Between a gearbox shaft and a moulded road wheel, this piece passes up to 0.57 N m at stall and 26 N of wheel load. From the end of the gearbox's boss as datum, the shaft stands out 12.3 mm; it is 5.97 mm across, with a flat over its last 9 mm that leaves 5.4 mm. The wheel has a hexagon socket 12.2 mm across flats and 5.5 mm deep, whose floor must seat at 19 mm. An M4 x 8 screw comes through a 0.5 mm washer and that 3 mm floor to hold the wheel on. Labs change wheels often with hand tools. 6,000 pieces a year.

Hexagon brass bar, 12 mm across flats, already has the wheel's drive shape, so only the rest is cut. The piece is 18 mm long and starts 1 mm clear of the boss. The hexagon stays on the last 7 mm, longer than the socket, and the remainder is turned to 11.8 mm.

The 6 mm bore is reamed 11.6 mm deep, against 11.3 mm of shaft. From the wheel end an M4 thread about 5.2 mm long takes the 4.5 mm that the screw reaches in.

An M3 set screw bears on the flat, 6 mm from the gearbox end. At stall the flat tries to lift the screw by the edge of its 2 mm tip: 570 / 1.0 = 570 N, which the thread in the 2.9 mm wall holds. The wheel comes off without disturbing this screw.

The part in build123d (millimetres):

```python
"""Hex coupler. z = 0 is its gearbox end, 1 mm out from the end of the boss; z runs toward the wheel."""

from math import cos, radians, tan
from build123d import *

DRAFT = 1.5
LEAD_IN = 0.3
M3 = 3
M4 = 4
COUPLER_AF, COUPLER_L, COUPLER_HEX_L, COUPLER_D = 12, 18, 7, 11.8  # 12 mm wheel hexagon
COUPLER_BORE = 6
COUPLER_DRILL = 5.8
COUPLER_DEEP = 11.6
REAM_SHORT = 0.6
GRUB_AT = 6


def lean(height, angle=DRAFT):
    return height * tan(radians(angle))


def half_section(points):
    """A straight-sided section to revolve about z, as (radius, height)."""
    with BuildSketch(Plane.XZ) as section:
        with BuildLine():
            Polyline(*points, close=True)
        make_face()
    return section.sketch


def coupler_profile():
    """The turned outside, from the shaft end to the wheel end; the hexagon's corners get a 30 degree lead."""
    round_r, corner, hex_z = COUPLER_D / 2, COUPLER_AF / 2 / cos(radians(30)) + 0.1, COUPLER_L - COUPLER_HEX_L
    return [(round_r - LEAD_IN, 0), (round_r, LEAD_IN), (round_r, hex_z), (corner, hex_z),
            (corner, COUPLER_L - lean(corner - round_r, 30)), (round_r, COUPLER_L)]


bore, drilled, floor = COUPLER_BORE / 2, COUPLER_DRILL / 2, COUPLER_DEEP + REAM_SHORT
with BuildPart() as coupler:
    revolve(half_section([(bore + LEAD_IN, 0), *coupler_profile(), (M4 / 2, COUPLER_L), (M4 / 2, floor + lean(drilled - M4 / 2, 31)),
                          (drilled, floor), (drilled, COUPLER_DEEP), (bore, COUPLER_DEEP), (bore, LEAD_IN)]))
    with BuildSketch():
        RegularPolygon(COUPLER_AF / 2, 6, major_radius=False)
    extrude(amount=COUPLER_L, mode=Mode.INTERSECT)
    with BuildSketch(Plane.YZ):  # set screw
        with Locations((0, GRUB_AT)):
            Circle(M3 / 2)
    extrude(amount=COUPLER_D, mode=Mode.SUBTRACT)

result = coupler.part
```
